Round the foot of a robot arm, a cart's top has a shallow recess that needs a coloured, wipeable floor. It also hides a rubber sealing ring, which is bedded in sealant. The arm is already in place when the floor is laid, and it must come up again for service without taking the arm off.

Datum: cart centre, y to the rear. The recess is 1.5 mm deep. Its sides are at x = ±74.4, its front edge at y = −80.4 with corners of about 10 mm. At the rear it ends at y = 183 and on an arc of 77.6 mm radius round (0, 213), beside an ash cup. The arm turns at (0, −5) and is 106 mm across there; the ring under the floor is 147 mm outside. Plan for 200 carts a year.

An arm already standing there rules out a closed ring, so the floor is split down the middle into two halves. The recess is symmetrical, and sheet has no right or wrong side, so one piece serves for both: the second is turned over. That makes 400 a year of a single part.

It is cut by laser from 1.5 mm ABS sheet, coloured right through, and so lies flush and shows no worn edges. The outline keeps 0.4 mm from the recess at the sides, the front and the arc, and the two halves meet with a 0.2 mm gap. At the short rear edge, 2.2 mm wide on each half, it keeps as much, and ends at y = 182.6. Drawn out to y = 183, where the recess ends, a half would have only 0.4 mm of play in its length of 263 mm, and might bind and stand proud; this way it has 0.8 mm. Round the arm the hole is 111 mm, which leaves 2.5 mm to the turning part and still covers most of the sealing ring.

The halves are only laid in. To reach the ring, one lifts them and slides them out sideways.

CAD program (FreeCAD, mm):

```python
"""Deck mat."""

import math
import FreeCAD as App
import Part
from FreeCAD import Vector

ARM_Y = -5
MAT_HALF, MAT_FRONT, MAT_T, MAT_HOLE = 74, -80, 1.5, 111
CUP_Y = 213
CUP_RIM = 150


def mat_plan():
    """The blue mat round the arm; the cup's rim bounds it behind."""
    half, front, rear = MAT_HALF, MAT_FRONT, CUP_Y - 30.4
    corner = 10
    bend = corner * (1 - math.sqrt(0.5))
    rim = CUP_RIM / 2 + 3
    rim_x = math.sqrt(rim**2 - (CUP_Y - rear)**2)

    front_left = Vector(-half + corner, front, 0)
    front_right = Vector(half - corner, front, 0)
    right_front = Vector(half, front + corner, 0)
    right_rear = Vector(half, rear, 0)
    rim_right = Vector(rim_x, rear, 0)
    rim_left = Vector(-rim_x, rear, 0)
    left_rear = Vector(-half, rear, 0)
    left_front = Vector(-half, front + corner, 0)

    edges = [
        Part.LineSegment(front_left, front_right).toShape(),
        Part.Arc(front_right, Vector(half - bend, front + bend, 0), right_front).toShape(),
        Part.LineSegment(right_front, right_rear).toShape(),
        Part.LineSegment(right_rear, rim_right).toShape(),
        Part.Arc(rim_right, Vector(0, CUP_Y - rim, 0), rim_left).toShape(),
        Part.LineSegment(rim_left, left_rear).toShape(),
        Part.LineSegment(left_rear, left_front).toShape(),
        Part.Arc(left_front, Vector(-half + bend, front + bend, 0), front_left).toShape(),
    ]
    return Part.Face(Part.Wire(edges))


def make_deck_mat():
    """One half, so that it can be laid round the arm."""
    mat = mat_plan().extrude(Vector(0, 0, MAT_T))
    mat = mat.cut(Part.makeCylinder(MAT_HOLE / 2, 6, Vector(0, ARM_Y, -1)))
    return mat.cut(Part.makeBox(100.1, 400, 6, Vector(-100, -100, -1)))


result = make_deck_mat()
Part.show(result)
```
